The front flap of a suction hood ends about 9 mm above the tank floor when shut. We want that slit narrower, without anything stiff that a trapped stone could bend.

Datum is the middle of the flap's lower edge; heights run up the flap, which leans 20 degrees. On its back the flap has four M6 studs, 8 up, at 50 and 150 to either side; each has a welding flange of 7.5 diameter, 1 high. A steel strip, 340 wide, clamps the piece from the edge to 16 up. A stiffening bar begins 18.6 up. The hood's feet leave 358 mm between them.

It meets oily sludge, sewage and water. It should not drag on a flat floor, and it is a spare part that one man changes with a spanner. 25 a year.

Oily sludge points to nitrile rubber. A flat strip, laser-cut from 4 mm sheet, needs no mould.

It hangs 5 mm below the flap's edge. With the flap's lean that narrows the slit from 9 to between 3 and 5 mm, so the strip stays off a flat floor but folds away when a stone is caught. Upward it goes to 16, level with the clamping strip and clear of the bar.

At 350 wide it leaves 4 mm to the feet at either end, and its corners are rounded to 2 mm. The four holes are 8 mm rather than 6.6. They clear the studs' welding flanges, so the rubber lies flat on the flap and the clamp squeezes it evenly.

The part in CadQuery (millimetres):

```python
"""Hood lip. y runs up the flap from 6 below its lower edge, so the edge is y = 6; z = 0 is the face that lies on the flap's back."""

import cadquery as cq

LIP_T = 4
LIP_W = 350
LIP_H = 22
LIP_STUDS = [(y, 14) for y in (-150, -50, 50, 150)]
STUD_HOLE = 8

width = LIP_W
low = 1
thickness = LIP_T
hole = STUD_HOLE

strip = (
    cq.Workplane("XY")
    .center(0, (low + LIP_H) / 2)
    .rect(width, LIP_H - low)
    .extrude(-thickness)
    .edges("|Z")
    .fillet(2)
)

studs = cq.Workplane("XY").pushPoints(LIP_STUDS).circle(hole / 2).extrude(-thickness)

result = strip.cut(studs)
```
